Unused optical inputs on a car audio unit collect dust. Each needs a plug that a person can push in and pull out with two fingers, and that stays put on the road.

Measured from the centre of the port's front face:
- Port: 6 x 6 mm square, 8 mm deep, with its two lower corners cut off by 1.2 mm.
- A slot for the cable's catch begins 5.5 mm to each side and may stay open.
- A screw head begins 5 mm above the centre and stands 1.1 mm proud of the port's face.
- The plug may stand out 12 mm at most, and must not touch the optics at the port's bottom.

There are two in each unit, 40,000 a year. The cabin is dry, and the plug may be fitted many times.

A soft part can grip a hard port without a catch, so the cap is moulded in TPE.

The plug is 5.8 mm square and 6 mm long, which leaves 2 mm to the bottom of the port. Corners of 2 mm radius clear the port's cut corners whichever way round it goes in. Four ribs, one on each face, stand out to 6.5 mm across, so each is squeezed 0.25 mm. Their chamfered ends let the plug start easily.

The grip is 10 mm wide, 8 mm high and 9 mm long. It shuts the port's mouth, stops on its face and stays 1 mm below the screw head.

A 3.4 mm core runs 13 mm up from the plug's end. It keeps the walls thin enough to mould evenly and lets the plug's walls give as the ribs are squeezed. The mould parts at the shoulder, the widest section, and both ends taper away from it.

CAD program (CadQuery, mm):

```python
"""Optical cap. The grip stands above z = 0; the plug, below it, holds in the port by four ribs."""

import cadquery as cq

PORT = 6
CAP, CAP_R, CAP_PLUG, CAP_CORE, CAP_RIB = (8, 10, 9), 1, 6, 3.4, 0.25
DRAFT = 1

h, w, l = CAP
cap = (
    cq.Workplane("XY")
    .placeSketch(cq.Sketch().rect(h, w).vertices().fillet(CAP_R))
    .extrude(l, taper=DRAFT)
    .faces(">Z")
    .edges()
    .fillet(CAP_R / 2)
)

# ribs with a lead-in
rib = (
    cq.Workplane("XY")
    .slot2D(PORT + 2 * CAP_RIB, 1.4)
    .extrude(1 - CAP_PLUG, taper=DRAFT / 2)
    .faces("<Z")
    .edges()
    .chamfer(2 * CAP_RIB)
)

# its corners clear the port's keys
plug = (
    cq.Workplane("XY")
    .placeSketch(cq.Sketch().rect(PORT - 0.2, PORT - 0.2).vertices().fillet(2))
    .extrude(-CAP_PLUG, taper=DRAFT / 2)
)

core = (
    cq.Workplane("XY", origin=(0, 0, -CAP_PLUG))
    .circle(CAP_CORE / 2)
    .extrude(CAP_PLUG + l - 2, taper=DRAFT / 2)
)

result = (
    cap.union(rib)
    .union(rib.rotate((0, 0, 0), (0, 0, 1), 90))
    .union(plug)
    .cut(core)
)
```
